This shelf carries nine air regulators and their manifold inside a figure's trunk. Datum: the middle of the front face of the post it hangs on; the shelf's top is z = 0.

- Post: two M5 bolts come forward through its face at z = 16 and 36. Nobody can hold a nut in front of them.
- Regulators: nine, 17 mm apart across the shelf, each fixed from below by two M3 screws, 54 and 73 mm before the post.
- Manifold: 160 mm long, two M3 screws from below at x = ±74, 15.5 mm before the post.
- Load: 1.1 kg in all.
- Room: 220 mm wide and 100 mm deep; the next shelf is 92 mm above. Beside the lowest shelf stands a valve, whose near side is at x = 85.
- It is loaded on a bench and lowered in complete.
- Warm, dry air; six a year.

The load is only 11 N, so fixing and access decide the shape. A laser-cut sheet of 5052-H32 aluminium, folded once, makes both the floor and the wall that bolts to the post. It is light and bends without cracking at an inside radius equal to its 2.28 mm thickness.

The floor is 164 mm wide, just over the manifold and 3 mm short of the valve, and reaches 80.5 mm forward, past the front row of screws. The regulators may overhang the front edge, which leaves their ports free. All 20 screw holes are 3.4 mm and cut with the outline.

The back wall rises 48 mm in the middle to take both bolts. Toward the ends it drops to 14 mm, enough to stiffen the rear edge. Two 6.4 mm holes in it take self-clinching M5 nuts. These stay in the sheet, so the bolts can be driven from behind with no hand in front. The seats are drilled after folding, to keep their height true to the floor.

The part in build123d (millimetres):

```python
"""Shelf. The origin lies on the floor's underside, 50.5 mm before the post's face, and y runs back toward the post; the brief's z = 0 is z = 2.28 here."""

from math import copysign, hypot, sqrt
from build123d import *

SOCKET_MOUNT = (16, 1.5, 9)
SHEET_T = 2.28
POST = 25
POST_Y = 63
POST_FRONT = POST_Y - POST / 2
SHELF_W = 164
SHELF_FRONT = -30
SHELF_BOLT_ZS = (16, 36)
REGULATOR_XS = [17 * k for k in range(-4, 5)]
REGULATOR_Y = -13
REGULATOR_HOLES = 19
MANIFOLD_Y = 35
MANIFOLD_HOLES = 148
CLEAR = {1.6: 1.8, 2: 2.4, 2.5: 2.9, 3: 3.4, 4: 4.5, 5: 5.5, 8: 9}
PITCH = {1.6: 0.35, 2: 0.4, 2.5: 0.45, 3: 0.5, 4: 0.7, 5: 0.8, 8: 1.25, SOCKET_MOUNT[0]: SOCKET_MOUNT[1]}


def facing(at, way):
    """A place whose z points that way."""
    return Plane(at, z_dir=way).location


def outline(corners):
    """A face through corners (x, y) or (x, y, radius)."""
    with BuildSketch(mode=Mode.PRIVATE) as sketch:
        Polygon(*[c[:2] for c in corners], align=None)
        for r in sorted({c[2] for c in corners if len(c) > 2}):
            fillet([v for v in sketch.vertices() if any(len(c) > 2 and c[2] == r and hypot(v.X - c[0], v.Y - c[1]) < 1e-6 for c in corners)], r)
    face = sketch.sketch.face()
    return face if face.normal_at().Z > 0 else -face


def both_sides(half):
    """The corners of the side x > 0, then their mirror images."""
    return half + [(-c[0], *c[1:]) for c in half[::-1] if c[0]]


def turned(profile):
    """A solid of revolution about z from corners (r, z); a third number is the radius of the arc that ends there."""
    edges = []
    for a, b in zip(profile, profile[1:] + profile[:1]):
        p, q = Vector(a[0], 0, a[1]), Vector(b[0], 0, b[1])
        if len(b) > 2:
            sag = copysign(abs(b[2]) - sqrt(b[2] ** 2 - (q - p).length ** 2 / 4), b[2])
            edges.append(Edge.make_three_point_arc(p, (p + q) / 2 + Vector((q - p).Z, 0, -(q - p).X).normalized() * sag, q))
        else:
            edges.append(Edge.make_line(p, q))
    return Solid.revolve(Face(Wire(edges)), 360, Axis.Z)


def folded(floor, flanges, t, r):
    """Bent sheet, its floor on z = 0. A flange: where its bend begins, the turn from +y of the way it leaves, 1 up or -1 down, its leg from the end of the bend."""
    with BuildPart(mode=Mode.PRIVATE) as sheet:
        extrude(floor, t, (0, 0, 1))
        for at, turn, way, leg in flanges:
            root, place, axis_z = leg.bounding_box(), Pos(*at) * Rot(0, 0, turn), t + r if way > 0 else -r
            strip = Face(Wire.make_polygon([(root.min.X, 0, 0), (root.max.X, 0, 0), (root.max.X, 0, t), (root.min.X, 0, t)]))
            add(place * Solid.revolve(strip, 90, Axis((0, 0, axis_z), (way, 0, 0))))
            add(place * Solid.extrude(Plane((0, r, axis_z), (1, 0, 0), (0, -way, 0)) * leg, (0, t, 0)))
    return sheet.part


def drilled(holes):
    """The room of holes (mouth, way in, diameter, depth), or with a fifth number the depth of a thread of that diameter in a blind core hole."""
    rooms = []
    for at, way, d, depth, *thread in holes:
        core = d - PITCH[d] if thread and thread[0] < depth else d
        step = [(core / 2, thread[0]), (d / 2, thread[0])] if core < d else []
        rooms.append(facing(at, way) * turned([(0, 0), (0, depth), (core / 2, depth), *step, (d / 2, 0)]))
    return rooms


REGULATOR_SCREWS = [(x, REGULATOR_Y + side * REGULATOR_HOLES / 2) for x in REGULATOR_XS for side in (1, -1)]
MANIFOLD_SCREWS = [(side * MANIFOLD_HOLES / 2, MANIFOLD_Y) for side in (1, -1)]
CLINCH = {3: (4.2, 6.3, 1.5), 5: (6.4, 8.7, 2)}
SHELF_HOLES = [((0, POST_FRONT, SHEET_T + z), (0, -1, 0), CLINCH[5][0], SHEET_T) for z in SHELF_BOLT_ZS]


def shelf_blank():
    back, top = POST_FRONT - 2 * SHEET_T, SHELF_BOLT_ZS[1] + 12 - SHEET_T
    with BuildSketch(mode=Mode.PRIVATE) as floor:
        add(outline(both_sides([(SHELF_W / 2, SHELF_FRONT, 4), (SHELF_W / 2, back)])))
        with Locations(*REGULATOR_SCREWS, *MANIFOLD_SCREWS):
            Circle(CLEAR[3] / 2, mode=Mode.SUBTRACT)
    return floor.sketch.face(), [((0, back), 0, 1, outline(both_sides([(SHELF_W / 2, 0), (SHELF_W / 2, 12, 3), (14, top, 5)])))], SHEET_T, SHEET_T


with BuildPart() as shelf:
    add(folded(*shelf_blank()))
    add(drilled(SHELF_HOLES), mode=Mode.SUBTRACT)

result = shelf.part
```
